The operator's handle of a circuit breaker turns this shaft by 110° to charge the closing spring.

Depths run forward from the front face of the rear plate.
- Rear bush: 8 mm bore, -4 to 0 mm. Front bush: 12 mm bore, 21.4 to 40.5 mm.
- Two steel cams, 3 mm thick with 12 mm bores, at 8.8 to 11.8 and 18.2 to 21.2 mm, must turn with the shaft without any slack. Each bore has a 1.5 mm chamfer at 45° round its front edge.
- Between the cams, at 12 to 18 mm, a catch's tail rests on the shaft, 6 mm from its axis.
- Handle: its steel insert sits from 51 to 85 mm, with a 12 mm bore and a flat 4.5 mm from the axis. An M4 screw enters square to the flat at 68 mm.
- Load: 250 N of hand force, 100 mm from the axis and about 89 mm deep.
- Indoors, -5 to 40 °C, greased bushes.
- 4,000 shafts a year.

The cams have to be free of slack, and welding gives that. It also chooses the steel: S355 welds readily, where a harder carbon steel could crack beside the weld. Each weld lies in the chamfer of its cam's bore and is dressed flush, because the catch stands only 0.2 mm in front of the rear cam, and the front bush 0.2 mm in front of the other.

From a shoulder just in front of the rear plate to its front end the shaft keeps one diameter, 11.9 mm. The cams slide on, the front bush runs on it, the catch rests on it and the handle fits over it. Only the rear journal is turned down, to 7.9 mm; the shoulder leaves 0.2 mm of play at the plate.

The hand's 250 N × 100 mm = 25 N m twists the plain shaft with 76 MPa, and with about 107 MPa where the flat begins. Its overhang of 48.5 mm from the front bush adds 250 × 48.5 = 12.1 N m of bending, or 73 MPa. S355 carries both easily.

The 34 mm flat drives the handle. An M4 thread across the shaft takes the screw that keeps the handle on.

The model, in CadQuery:

```python
"""Handle shaft."""

import cadquery as cq

SIDE_PLAY = 0.2
BUSH_PLAY = 0.1
JOURNAL_D = 8
PLATE_T = 3
REAR_FACE = -PLATE_T
HANDLE_SHAFT_D = 12
HANDLE_BACK = -54
HANDLE_SCREW_Y = -71
HANDLE_FLAT = 4.5
HANDLE_SEAT_L = 34

end = REAR_FACE - HANDLE_BACK + HANDLE_SEAT_L

journal = (
    cq.Workplane("XY", origin=(0, 0, -PLATE_T - 1))
    .circle((JOURNAL_D - BUSH_PLAY) / 2)
    .extrude(PLATE_T + 1 + SIDE_PLAY)
    .faces("<Z")
    .chamfer(0.5)
)
shaft = (
    cq.Workplane("XY", origin=(0, 0, SIDE_PLAY))
    .circle((HANDLE_SHAFT_D - BUSH_PLAY) / 2)
    .extrude(end - SIDE_PLAY)
    .faces(">Z")
    .chamfer(0.5)
    .union(journal)
)

flat = (
    cq.Workplane("XY", origin=(0, HANDLE_FLAT, REAR_FACE - HANDLE_BACK))
    .box(12, 6 - HANDLE_FLAT, HANDLE_SEAT_L, centered=(True, False, False))
)
screw_hole = (
    cq.Workplane("XZ", origin=(0, 0, REAR_FACE - HANDLE_SCREW_Y))
    .circle(4 / 2)
    .extrude(6, both=True)
)

result = shaft.cut(flat).cut(screw_hole)
```
